- Spans a deck frame from side to side, and holds the plates on which the deck's legs pull.
- The frame's two side members are 40 mm square tubes, 1,163 mm apart between inner faces.
- Next member: parallel, 179.7 mm away centre to centre. Plates 10 mm thick are welded between some pairs, level with the top.
- A 2 mm skin lies flat on top; nothing may stand above that face.
- A leg puts up to 4.1 kN at peak into one plate, and so into two of these members. Each member holds two such plates. The force reverses with each movement.
- Both ends are welded shut against the side members.
- 360 a year, indoors.

Half of a leg's peak, about 2 kN, reaches each member through the edge of each of its two plates, and it reverses all day. I choose 40 x 40 mm S235 tube with 4 mm walls. A closed section resists the twist that an open channel would give way to. Each plate's 10 mm edge meets the tube's flat side only over its lowest 2 mm, as the 8 mm corner curves away above that. The upper weld must fill this groove, and is ground flush with the top for the skin. The wall is chosen for the life of the welds, which a load test must confirm.

The tube is sawn square at 1,163 mm, to butt between the side members. Its top is flush with theirs, so the skin lies flat over all of them. The side members' corners curve away from the tube's top and bottom walls too, by 1 to 8 mm. The end welds must fill these grooves as well, and the upper ones are ground flush.

Once both ends are welded, the air inside would heat up and blow through the last of the seam. A single 5 mm hole in the bottom wall lets it out. It faces away from the skin, and is the only other cut. The tube gets its powder coat with the finished frame.

The model, in FreeCAD:

```python
"""Cross tube."""

import FreeCAD as App
import Part
from FreeCAD import Vector

DECK_W = 1250
SKIN_T = 2
TUBE, TUBE_WALL, TUBE_R = 40, 4, 8  # EN 10219
SKIN_GAP = 1.5  # two gaps take up 1 from the welding jig, 1 out of square, 0.5 from the folds and the coats
DECK_FRAME_W = DECK_W - 2 * (SKIN_T + SKIN_GAP)
CROSS_L, VENT_D = DECK_FRAME_W - 2 * TUBE, 5


def rounded_bar(length, size, radius):
    bar = Part.makeBox(length, size, size, Vector(-length / 2, -size / 2, -size / 2))
    long_edges = [e for e in bar.Edges if abs(e.CenterOfMass.x) < 0.001]
    return bar.makeFillet(radius, long_edges)


def square_tube(length):
    outside = rounded_bar(length, TUBE, TUBE_R)
    inside = rounded_bar(length, TUBE - 2 * TUBE_WALL, TUBE_R - TUBE_WALL)
    return outside.cut(inside)


part = square_tube(CROSS_L)
vent = Part.makeCylinder(VENT_D / 2, TUBE, Vector(0, 0, -TUBE))
part = part.cut(vent)  # lets the air out in welding

result = part
Part.show(result)
```
